We need the driven front axle of a 0.64 g microrobot. Positions are in mm from the robot's centre plane, left positive.

It turns at about 25 rpm in plain bores of the resin body: 0.65 diameter from −2.80 to −1.55, and 0.85 from 1.55 to 2.40. A bevel gear between the walls, from 0.65 to 1.53, brings in up to 1.02 mNm; its bore will be ordered to suit. A steel spur pinion, bore 0.61 +0.004/0, is pressed on from 2.43 to 2.83 and drives the rear wheels. The wheel hubs begin at −2.83 and 2.83, and their sockets will follow your axle ends. The wheels' outer faces are at ±5.0.

The bevel gear is held in place first, and the axle is then threaded through from the left. Dry bench use, a trace of oil, ten a year.

Threading from the left means that all that lies further right must first pass through the left-hand bore. I make it 0.62 mm over its whole 7.86 mm, with one thicker seat of 0.82 from 0.50 to 2.37. The seat carries the bevel gear and also runs in the 0.85 bore, so both bores have 0.03 mm of play.

It is turned from stainless 303, each end close to the collet. Journals, seat and flats are then ground in one holding, so that gear and wheels run true. Ground to 0.62, the left end is also right for the press fit of the 0.61 pinion.

The gear gets a flat 0.08 mm deep, which stops at its back face and leaves the journal round. Each hub gets one of 0.1 mm over the last 1.1 mm. Even the full 1.02 mNm in the 0.62 section gives only 16T/πd³ = 22 MPa. The chamfers of 0.05 lead the parts on.

The part in CadQuery (millimetres):

```python
"""Front axle."""

import cadquery as cq

END_PLAY = 0.03  # each side
THRUST_PLAY = 0.02  # at the faces that keep the bevel gears in mesh
RUNNING_PLAY = 0.03  # on the diameter
LEAD_IN = 0.05
WALL_IN = 1.55
CASE_Y = 2.4
SPUR_W = 0.35
THRUST_BOSS_T = 0.05
SPUR_LENGTH = THRUST_BOSS_T + SPUR_W
SPUR_Y = CASE_Y + END_PLAY
AXLE_BORE, SEAT_BORE = 0.65, 0.85
AXLE_D, SEAT_D = AXLE_BORE - RUNNING_PLAY, SEAT_BORE - RUNNING_PLAY
FLAT_DEPTH, SEAT_FLAT_DEPTH = 0.1, 0.08
HUB_Y = SPUR_Y + SPUR_LENGTH
SEAT_START, SEAT_END = 0.5, CASE_Y - END_PLAY  # the gear seat of the front axle passes through the left-hand rail
HUB_GRIP = 1.1  # length of axle in a hub
AXLE_END = HUB_Y + HUB_GRIP
GEAR_BACK = WALL_IN - THRUST_PLAY  # the gear's boss runs on the left rail


def cut_flat(shaft, shaft_d, depth, start, end):
    """A flat toward +x on the shaft that is being built."""
    tool = cq.Workplane("XY", origin=(shaft_d / 2 - depth, 0, (start + end) / 2)).box(
        shaft_d, shaft_d, abs(end - start), centered=(False, True, True)
    )
    return shaft.cut(tool)


seat = (
    cq.Workplane("XY", origin=(0, 0, SEAT_START))
    .circle(SEAT_D / 2)
    .extrude(SEAT_END - SEAT_START)
    .edges("%CIRCLE")
    .chamfer(LEAD_IN)
)
axle = (
    cq.Workplane("XY", origin=(0, 0, -AXLE_END))
    .circle(AXLE_D / 2)
    .extrude(2 * AXLE_END)
    .edges("%CIRCLE")
    .chamfer(LEAD_IN)
    .union(seat)
)
axle = cut_flat(axle, SEAT_D, SEAT_FLAT_DEPTH, SEAT_START, GEAR_BACK)
for side in (-1, 1):
    axle = cut_flat(axle, AXLE_D, FLAT_DEPTH, side * HUB_Y, side * AXLE_END)

result = axle
```
